A cloth seat hangs inside a round well in a baby walker's tray. Eight small fasteners carry it; design one, for 480,000 a year.

Heights are from the tray's deck, depths from the well wall's inner face. The wall is 2.5 mm thick, curved at 121.5 mm radius, and ends 29 mm below the deck. At each place it has a slot 4.6 mm wide, open at the top and 14 mm deep. Behind the wall the deck has a window 12.6 mm wide that reaches 6.3 mm out from the datum face. The cloth band hangs 2 mm inside the wall and runs from 6 mm above the deck to 49 mm below.

If the child leans, one fastener may take 150 N downward. A parent must be able to fit the seat from above, and a child's tug must not lift it out.

Seen from above, the stud is an I laid through the wall: a plate on the cloth, a neck in the slot and a head behind the wall.

The plate is 20 x 24 mm and 1.4 mm thick, to fit the 2 mm between cloth and wall, and is sewn to the band. The neck is 4 mm wide and fills the slot's 14 mm depth. At 150 N it sees 150 / 56 = 2.7 MPa in shear and bears on the slot's floor at 15 MPa, about half of polypropylene's yield.

The head is 12 mm wide and 2.2 mm thick. It continues down as a leg with a 1.3 mm barb that snaps under the wall's lower edge. The leg bends about 0.8 mm over 15 mm, a strain near 1.2%, which polypropylene stands many times. The window leaves 1.3 mm behind the head for that movement.

The stud is moulded whole, parted through the middle of the neck, with draft to both sides. Its top is flush with the deck.

The model, in CadQuery:

```python
"""Stud. An I, seen from above: its plate is sewn to the band, and its head ends in a leg that snaps under the seat wall.

x runs outward from the seat's middle, with the wall's inner face at 121.5; y runs up from the tray's rim, with the deck at 57.
"""

import cadquery as cq

DRAFT = 0.6
TRAY_WALL = 2.5
DECK = 57
BAND_R = 118
CLOTH = 1.5
WELL_R = 121.5
WELL_Z = 28
STUD_Z = 43
STUD_PLATE, STUD_NECK, STUD_HEAD, STUD_BARB = (20, 24), 4, (12, 2.2), 1.3


def prism(points, wide):
    """An outline at the middle plane that narrows by the draft toward both sides."""
    return cq.Workplane("XY").polyline(points).close().extrude(wide / 2, both=True, taper=DRAFT)


inner, back, (w, t), low = BAND_R + CLOTH, WELL_R + TRAY_WALL + 0.3, STUD_HEAD, WELL_Z - 0.3
plate = prism([(inner, DECK), (inner, DECK - STUD_PLATE[1]), (inner + 1.4, DECK - STUD_PLATE[1]), (inner + 1.4, DECK)], STUD_PLATE[0])

# The head is a straight leg and a barb, which share the barb's slope
slope_y = low - 5 * STUD_BARB / (STUD_BARB + 0.4)
leg = prism([(back, DECK), (back, slope_y), (back + 0.4, low - 5), (back + t, low - 5), (back + t, DECK)], w)
barb = prism([(back - STUD_BARB, low), (back + 0.4, low - 5), (back + t, low - 5), (back + t, low)], w)
head = leg.union(barb)

neck = prism([(inner + 1, DECK), (inner + 1, STUD_Z), (back + 1, STUD_Z), (back + 1, DECK)], STUD_NECK)

result = plate.union(head).union(neck)
```
